A robot's deck is a 3.5 mm ASA sheet, and its turret presses on it through a foam seal squeezed from 3 to 2 mm. Under the turret's front and back walls the deck needs support, or it sags and the seal opens. The part you are to design gives that support.

Measure from the middle of the aluminium cross bar below. The bar's top is 20 mm wide and lies 11.5 mm under the deck's underside. Rubber mounts of 15 mm diameter stand on the bar 100 mm to either side, and pass the deck in 18 mm holes. The turret's wall is 2 mm thick, and its middle stands 11 mm outward of the bar's. The seal pushes down with roughly 100 N along each wall. The deck is lifted off with the part on it, and must go back without loose pieces. It is damp there at times, from -20 to 50 °C. Two go in each robot, 400 a year.

This is a spacer in compression, so a plain bar is enough. It is 11.5 mm high to fill the gap, and 20 mm wide like the bar it stands on. At 176 mm long it ends 3 mm short of the deck's mount holes and 4.5 mm short of the mounts themselves.

The wall's middle lies 1 mm beyond the part's edge, so the load comes down on that edge and not on the full width. If only the outer 2 mm carry it, 100 N on 176 x 2 mm is 0.28 MPa, and the 1 mm of overhang bends the deck with 100 x 1 / (176 x 3.5² / 6) = 0.28 MPa. So strength decides nothing and the choice of material is free. I take ASA because the deck is ASA: the two bond well, and they grow alike with heat, so the glue line is not sheared. An aluminium bar would work against the deck at every change of temperature.

It is sawn from strip, with no holes. Bonded under the deck, it comes off and goes back with it.

The part in build123d (millimetres):

```python
"""Deck bearer. Bonded under the deck, it stands on the cross bar and holds the deck up to the turret's foam seal. The origin is the middle of the bar's top"""

from build123d import *

DECK_TOP = 385
DECK_T = 3.5
BEAM_W = 20
BEAM_H = 25
POST_BEAM_Z = 345
POST_FOOT = POST_BEAM_Z + BEAM_H
MOUNT_X = 100


def outline(points):
    """A polygon; a third number rounds that corner."""
    with BuildSketch() as sketch:
        Polygon(*[p[:2] for p in points], align=None)
        for x, y, radius in (p for p in points if len(p) > 2):
            fillet(sketch.vertices().sort_by_distance((x, y, 0))[0], radius)
    return sketch.sketch


def oblong(length, width, radius=0.0, at=(0, 0)):
    return outline([(at[0] + x * length / 2, at[1] + y * width / 2, *([radius] if radius else [])) for x, y in ((-1, -1), (1, -1), (1, 1), (-1, 1))])


def slab(plane, sketch, height, mode=Mode.ADD):
    extrude(plane * sketch, height, dir=plane.z_dir, mode=mode)


DECK_BEARER = (2 * MOUNT_X - 24, BEAM_W, DECK_TOP - DECK_T - POST_FOOT)

with BuildPart() as bearer:
    slab(Plane.XY, oblong(*DECK_BEARER[:2]), DECK_BEARER[2])

result = bearer.part
```
